Two gloved fingers pull this lever to open a spray gun's air valve and then its paint needle. From its pivot, a 5 mm pin, a 7 mm needle pin sits 17.3 mm below and 5 mm forward, and the 3 mm air valve stem, pointing forward, ends 47 mm below and 17.5 mm forward; both pins have 20.1 mm between head and clip, and the gun's waist with its washers is 16.4 mm wide. The waist's underside lies 37 mm below the pivot, and the gun widens to 17 mm, with round edges, from 15.5 mm forward of the pivot and from 5.5 mm behind it. The lever swings back 12 degrees, must survive 150 N at its far end with the needle pin blocked, lives among paint and thinner, and is made 30,000 times a year.

A channel open to the rear does the whole job: two cheeks straddle the gun and the web between them becomes the finger blade. At this volume I blank, pierce and form it from 1.5 mm S355 strip, then polish and chrome it.

The cheeks are 19.6 mm over the outside and 16.6 mm inside, so they clear the washers and fit between pin heads and clips. The web is cut away above the valve stem, which makes a fork. The blade narrows to about 16 mm, has well rounded edges for the fingers, and ends 109 mm below the pivot.

There, 150 N puts 150 x 109 / 17.3 = 950 N on the needle pin. The cheeks bend at about 285 MPa where they are 8.7 mm deep, under the yield of 355. The needle pin's hole keeps 2.1 mm to the front edge, which shears at about 75 MPa.

CAD program (FreeCAD, mm):

```python
"""Trigger. x runs down, y to the rear and z to the gun's left; the origin lies 17.5 mm below the pivot and 68 mm forward of it."""

import FreeCAD as App
import Part
from FreeCAD import Vector
from math import hypot, sin, tan

PIVOT, DRAW_PIN = (-17.5, 68), (-0.2, 63)
PIVOT_D = 5
DRAW_PIN_D = 7
TRIGGER_T, CHEEK = 1.5, 9.8
TRIGGER_TOP = [(-26, 60, CHEEK, 3), (35.5, 47.5, CHEEK, 3)]
TRIGGER_BLADE = [TRIGGER_TOP[1], (43, 47.5, 9, 4.5), (52, 47.5, 8.3, 6), (62, 47.3, 8.1, 6.5), (72, 46.4, 8, 6.5),
                 (80, 44.4, 7.8, 6.3), (86, 41, 7.4, 4.5), (93, 33, 7, 3)]
TRIGGER_SIDE = [(-22, 64, 5), (-25.5, 76, 5), (-4, 71, 30), (9, 66.5, 30), (19, 63, 30), (46, 59.5, 60), (70, 54.5, 60), (86, 47.5, 8),
                (89, 40.5, 0), (94, 35, 0), (92, 30, 0), (30, 30, 0), (19.5, 52, 0), (19.5, 54.2, 0), (-2, 57.5, 30)]
TRIGGER_FACE = [(-30, 11, 0), (80, 11, 0), (87.5, 5, 3), (91.5, 4, 3)]  # half of its outline from the front
FORK_X = 22

X, Y, Z = Vector(1, 0, 0), Vector(0, 1, 0), Vector(0, 0, 1)


def outline(corners, x_dir=X, y_dir=Y, origin=Vector(0, 0, 0)):
    """A closed wire through corners (x, y, radius) on a plane."""
    points = [origin + x_dir * x + y_dir * y for x, y, _ in corners]
    arcs = []
    for i, (point, (_, _, radius)) in enumerate(zip(points, corners)):
        before = (points[i - 1] - point).normalize()
        after = (points[(i + 1) % len(points)] - point).normalize()
        angle = before.getAngle(after) / 2
        length = radius / tan(angle)
        middle = point + (before + after).normalize() * (radius / sin(angle) - radius)
        arcs.append((point + before * length, middle, point + after * length, radius))

    edges = []
    for last, (start, middle, end, radius) in zip(arcs, arcs[1:] + arcs[:1]):
        edges.append(Part.LineSegment(last[2], start).toShape())
        if radius:
            edges.append(Part.Arc(start, middle, end).toShape())
    return Part.Wire(edges)


def trigger_form(inset=0, back=90):
    """The solid behind the trigger's outer face, or behind its inner face with inset."""
    def channel(rows, k):
        x, y, half, radius = rows[k]
        a, b = rows[max(k - 1, 0)], rows[min(k + 1, len(rows) - 1)]
        y += inset * (hypot(1, (b[1] - a[1]) / (b[0] - a[0])) if rows[k] is not TRIGGER_TOP[1] else 1.02)
        half, radius = half - inset, radius - inset
        return outline([(y, -half, radius), (back, -half, 0), (back, half, 0), (y, half, radius)], Y, Z, Vector(x, 0, 0))

    top, blade = (Part.makeLoft([channel(rows, k) for k in range(len(rows))], True, False, False, 8)
                  for rows in (TRIGGER_TOP, TRIGGER_BLADE))
    return top.fuse(blade)


side = Part.Face(outline(TRIGGER_SIDE, origin=Vector(0, 0, -CHEEK - 1))).extrude(Vector(0, 0, 2 * (CHEEK + 1)))
front = Part.Face(
    outline(TRIGGER_FACE + [(x, -w, r) for x, w, r in TRIGGER_FACE[::-1]], X, Z)
).extrude(Vector(0, 100, 0))
# the fork
fork = Part.makeBox(60, 200, 2 * (CHEEK - TRIGGER_T), Vector(FORK_X - 60, -100, TRIGGER_T - CHEEK))

trigger = trigger_form().cut(trigger_form(TRIGGER_T, 95)).common(side).common(front).cut(fork)
for centre, d in ((PIVOT, PIVOT_D), (DRAW_PIN, DRAW_PIN_D)):
    trigger = trigger.cut(Part.makeCylinder(d / 2 + 0.05, 3 * CHEEK, Vector(*centre, -1.5 * CHEEK)))

result = trigger.removeSplitter()
Part.show(result)
```
